We need the sheet for the stator of an eight-pole servo motor: 5 Nm, 4,700 rpm. The finished stack is 90 mm long.

All positions are from the motor's axis. Outside is an aluminium housing bored to 80 ±0.015 mm, with a keyway at the bottom, 4.2 mm wide and 41 mm deep from the axis. The stack must sit tight in it, even at 100 °C; the keyway shares the 15 Nm peak. Inside runs a rotor 46 mm across, giving about 1 mWb a pole.

The winding is twelve coils, one to a tooth, of 64 turns of 0.6 mm wire, laid by a needle from the bore. The needle needs a 2 mm lane between coils. The end insulators have four 1.85 mm pegs, 37.2 mm out at 60, 120, 210 and 330°.

Output is 12,000 motors a year, so about 2.2 million sheets at 0.5 mm.

Over two million sheets a year justify a progressive die. The strip is M400-50A, 0.5 mm thick and coated with bonding varnish, so 180 sheets bake into one stack.

The bore is 47 mm, for a running gap of 0.5 mm. Each tooth is 6 mm wide. A coil that spans 120 electrical degrees links 0.87 mWb, and 0.87 mWb / (6 x 90 mm²) = 1.6 T, close to what the steel carries well. The slots reach 35.5 mm out at the teeth and leave 3.3 mm of yoke at their middle. Their mouths are 2.4 mm wide, to let the needle through.

The outside starts at 80.09 mm with a new die and may grow to 80.185. At 100 °C the housing outgrows the steel by 0.07 mm, and the loosest pair was 0.075 mm tight. A nose 3.6 mm wide enters the keyway as a second hold. The peg holes are 1.8 mm, so the pegs press in, and their uneven angles allow one position only.

The model, in FreeCAD:

```python
"""Stator lamination."""

import math
import FreeCAD as App
import Part
from FreeCAD import Vector

STATOR_NOSE = (3.6, 40.7)
STATOR_D, STATOR_BORE, STATOR_TIGHT = 80, 47, 0.09
SHEET = 0.5
TEETH, TOOTH_W, TOOTH_TIP, TOOTH_ROOT, SLOT_MOUTH, SLOT_ROUND = 12, 6, 24.4, 35.5, 2.4, 0.4
HALF_PITCH = 180 / TEETH
PEG_R = 37.2
PEG_D = 1.8
PEG_ANGLES = (60, 120, 210, 330)
Z = Vector(0, 0, 1)


def polar(r, angle):
    return Vector(r * math.cos(math.radians(angle)), r * math.sin(math.radians(angle)), 0)


PEGS = [polar(PEG_R, a) for a in PEG_ANGLES]


def upright_edges(shape):
    return [e for e in shape.Edges if e.BoundBox.ZLength > SHEET / 2]


def slot_corners():
    """One slot, which lies about the x axis: from its mouth along a tooth's tip, flank and root to the middle of its floor, and back."""
    turn = math.radians(HALF_PITCH)
    tip = TOOTH_TIP * math.tan(turn) - SLOT_MOUTH / 2 / math.cos(turn)
    rotation = App.Rotation(Z, -HALF_PITCH)
    side = [rotation.multVec(Vector(u, v, 0)) for u, v in ((TOOTH_TIP, tip), (TOOTH_TIP, TOOTH_W / 2), (TOOTH_ROOT, TOOTH_W / 2))]
    return side + [Vector(TOOTH_ROOT / math.cos(turn), 0, 0)] + [Vector(p.x, -p.y, 0) for p in side[::-1]]


def stator_slot():
    mouth = STATOR_BORE / 2 - 1
    start = Vector(mouth, -SLOT_MOUTH / 2, 0)
    outline = Part.makePolygon([start, *slot_corners(), Vector(mouth, SLOT_MOUTH / 2, 0), start])
    slot = Part.Face(outline).extrude(Vector(0, 0, SHEET))
    corners = [e for e in upright_edges(slot) if abs(e.CenterOfMass.y) > SLOT_MOUTH]
    return slot.makeFillet(SLOT_ROUND, corners)


def stator_rim():
    r = (STATOR_D + STATOR_TIGHT) / 2
    x, y = STATOR_NOSE[0] / 2, -STATOR_NOSE[1]
    y_rim = -math.sqrt(r**2 - x**2)
    arc = Part.Arc(Vector(x, y_rim, 0), Vector(0, r, 0), Vector(-x, y_rim, 0)).toShape()
    nose = Part.makePolygon([Vector(-x, y_rim, 0), Vector(-x, y, 0), Vector(x, y, 0), Vector(x, y_rim, 0)])
    rim = Part.Face(Part.Wire([arc] + nose.Edges)).extrude(Vector(0, 0, SHEET))
    corners = [e for e in upright_edges(rim) if e.CenterOfMass.y < y + 0.1]
    return rim.makeFillet(0.3, corners)


# The bore's seam is turned into a slot, so that each tooth keeps one whole tip face
bore = Part.makeCylinder(STATOR_BORE / 2, SHEET).rotated(Vector(0, 0, 0), Z, HALF_PITCH)
slot = stator_slot()
slots = [slot.rotated(Vector(0, 0, 0), Z, HALF_PITCH + i * 360 / TEETH) for i in range(TEETH)]
pegs = [Part.makeCylinder(PEG_D / 2, SHEET, p) for p in PEGS]

result = stator_rim().cut([bore] + slots + pegs)
Part.show(result)
```
